Nine of these sit side by side in the fin of an ironless linear motor, three in series to a phase. Each must carry 4.4 A continuously and 15 A at peak, cooled only through the epoxy round it. The motor should give about 20 N/A.

The fin runs between two rows of magnets that face each other 10.9 mm apart. Of that, 0.45 mm a side must stay free, so 10.0 mm remains for the winding and its skin of epoxy. Along the motor the windings repeat every 22.67 mm; across it there is 51.5 mm.

Both ends are soldered into a circuit board that lies parallel to the winding, 5 to 6.6 mm above its mid-plane. Its holes are 1.7 mm across, 24.25 mm from the winding's centre along its length and 5.3 mm to either side of the centre line.

Three motors to a stage and 40 stages a year make 1,080 windings.

Force for a given current depends on how much copper fits between the magnets, so I use flat wire, 1.12 × 0.78 mm. With 0.08 mm for enamel and bond coat on each size, copper fills 85% of the wound section. The current density is 4.4 A / 0.874 mm² = 5.0 A/mm².

The wire is wound on a racetrack mandrel as eight discs of 12 turns, 96 in all. Eight discs are 9.6 mm thick, which leaves 0.2 mm for epoxy on each face. The outline, 49.0 × 22.4 mm, leaves 0.27 mm between neighbours. The bond coat holds the shape without a bobbin, which would take room from the copper.

The discs are wound in pairs joined at the inside, so start and finish both come out at the rim. A lead from the middle would have to cross a face, and 0.78 mm of wire doesn't fit in 0.2 mm.

Round leads, 1.4 mm across, are welded on beside one rounded end. They reach 0.45 mm past it, still within the 51.5 mm, and stand 0.6 mm through the board for soldering.

The board's holes set the winding's length. At 50.5 mm, each lead would cut 0.4 mm into the outermost turn of all eight discs, and short them together. At 49.0 mm, there is 0.27 mm between lead and winding. The start, in the first disc, and the finish, in the last, are bent out across that gap to their leads. A strip of polyimide tape keeps each lead off the other seven discs. The straight sides are 26.6 mm long instead of 28.1, which costs about 5% of the force at most, or 1 of the 20 N/A.

The part in build123d (millimetres):

```python
"""Winding. Four double discs of flat wire, joined at the rim, so that start and finish both lie outside."""

from build123d import *

BOTH = (-1, 1)
STANDING = (Align.CENTER, Align.CENTER, Align.MIN)
FIN_ROOT = 11
FIN_TIP = 62.5
WINDING_L = 49.0  # keeps the rounded end 0.27 clear of the leads
WINDING_W = 22.4
WINDING_X = (FIN_ROOT + FIN_TIP) / 2
TAIL_D = 1.4
TAIL_X = 12.5
TAIL_Y = 5.3
TAIL_TOP = 7.2
TAIL_JOINT = 1.5  # from a lead's axis into the outermost turn
RIBBON, RIBBON_COAT, WINDING_DISCS, DISC_TURNS = (1.12, 0.78), 0.08, 8, 12  # flat wire, wide and thick, and what enamel and bond coat add to each
WINDING_T, WINDING_BUILD = WINDING_DISCS * (RIBBON[0] + RIBBON_COAT), DISC_TURNS * (RIBBON[1] + RIBBON_COAT)

with BuildPart() as winding:
    with BuildSketch():
        SlotOverall(WINDING_L, WINDING_W)
        SlotOverall(WINDING_L - 2 * WINDING_BUILD, WINDING_W - 2 * WINDING_BUILD, mode=Mode.SUBTRACT)
    extrude(amount=WINDING_T / 2, both=True)
    with Locations(*[(TAIL_X - WINDING_X, j * TAIL_Y, -WINDING_T / 2) for j in BOTH]):  # leads welded to start and finish
        Cylinder(TAIL_D / 2, WINDING_T / 2 + TAIL_TOP, align=STANDING)
    with Locations(*[(TAIL_X - WINDING_X, j * TAIL_Y, j * (WINDING_T - RIBBON[0] - RIBBON_COAT) / 2) for j in BOTH]):  # start in the first disc and finish in the last, each bent out to its lead
        Box(TAIL_JOINT, RIBBON[1], RIBBON[0], align=(Align.MIN, Align.CENTER, Align.CENTER))

result = winding.part
```
